A mower raises and lowers each cutter with an upright screw. Heights are measured from the lower bush's flange face.

- The lower bush has a 6 mm bore and reaches 6 mm down from 0. The upper one, also 6 mm, reaches from 69.5 up to 73.5; its flange faces down.
- A plastic gear is pressed on from above, between 74.5 and 81.5. It turns at 60 rpm and gives 0.3 N·m.
- The nut is made to match: 12 mm long, in a 14 mm bore in the cutter's carriage. Its foot travels from 0.5 to 40.5.
- The carriage moves at 1.5 mm/s against up to 150 N, either way, and stays put without power while the mower shakes.
- Damp air and some grass dust.
- Two per mower, 4,000 a year.

At 60 rpm, 1.5 mm/s means a 1.5 mm lead. A 10 mm thread of that pitch leaves the nut 2 mm of wall in its 14 mm bore. Its lead angle is 3°, well below the friction angle of nearly 10° for brass on steel, so it holds without a brake. Moving 150 N takes about 0.16 N·m in the thread and 0.08 N·m at the shoulder, of the 0.3 available.

The thread is 69.3 mm long, 0.2 mm less than the space between the flanges. Its two shoulders carry the thrust on them, at about 7 MPa, so no separate thrust bearing is needed.

The journals are 5.96 mm. Above the upper one the screw steps down to 5 mm for the gear, and that shoulder sets the gear's height.

I turn it from 10 mm bar in 303 stainless, which cuts cleanly and doesn't rust. The lower end has a centre to support it while the thread is cut.

CAD program (build123d, mm):

```python
"""Lead screw. z is measured from the ground; the lower bush's flange face lies at z = 103.5."""

import math
from functools import cache
from build123d import *

DECK = 100
HEIGHT_RANGE = (25, 65)
ROD_SEAT = 104
GUIDE_L = 30
GUIDE_LOW = ROD_SEAT - HEIGHT_RANGE[0]
BRIDGE_Z = HEIGHT_RANGE[1] + GUIDE_LOW + GUIDE_L
SCREW_D = 10
JOURNAL_D = 6
GEAR_SEAT_D = 5
GEAR_W = 4
GEAR_Z = 181


def tan(degrees):
    return math.tan(math.radians(degrees))


class Turned(BasePartObject):
    """A profile of (radius, z) points, revolved about z."""

    def __init__(self, points, mode=Mode.ADD):
        super().__init__(Solid.revolve(Face(Wire.make_polygon([(r, 0, z) for r, z in points])), 360, Axis.Z), mode=mode)


SLIP = 0.04
THREAD_Z, SCREW_FOOT, GEAR_FOOT, GEAR_TOP = (DECK + 3.6, BRIDGE_Z - 1.1), DECK - 3, GEAR_Z - 3, GEAR_Z + GEAR_W


@cache
def make_lead_screw():
    journal, seat, r = (JOURNAL_D - SLIP) / 2, GEAR_SEAT_D / 2, SCREW_D / 2
    with BuildPart() as p:
        Turned([(0, SCREW_FOOT + 2), (2 * tan(30), SCREW_FOOT), (journal - 0.5, SCREW_FOOT), (journal, SCREW_FOOT + 0.5), (journal, THREAD_Z[0]), (r - 1, THREAD_Z[0]), (r, THREAD_Z[0] + 1), (r, THREAD_Z[1] - 1),
                (r - 1, THREAD_Z[1]), (journal, THREAD_Z[1]), (journal, GEAR_FOOT), (seat, GEAR_FOOT), (seat, GEAR_TOP - 0.5), (seat - 0.5, GEAR_TOP), (0, GEAR_TOP)])
    return p.part


result = make_lead_screw()
```
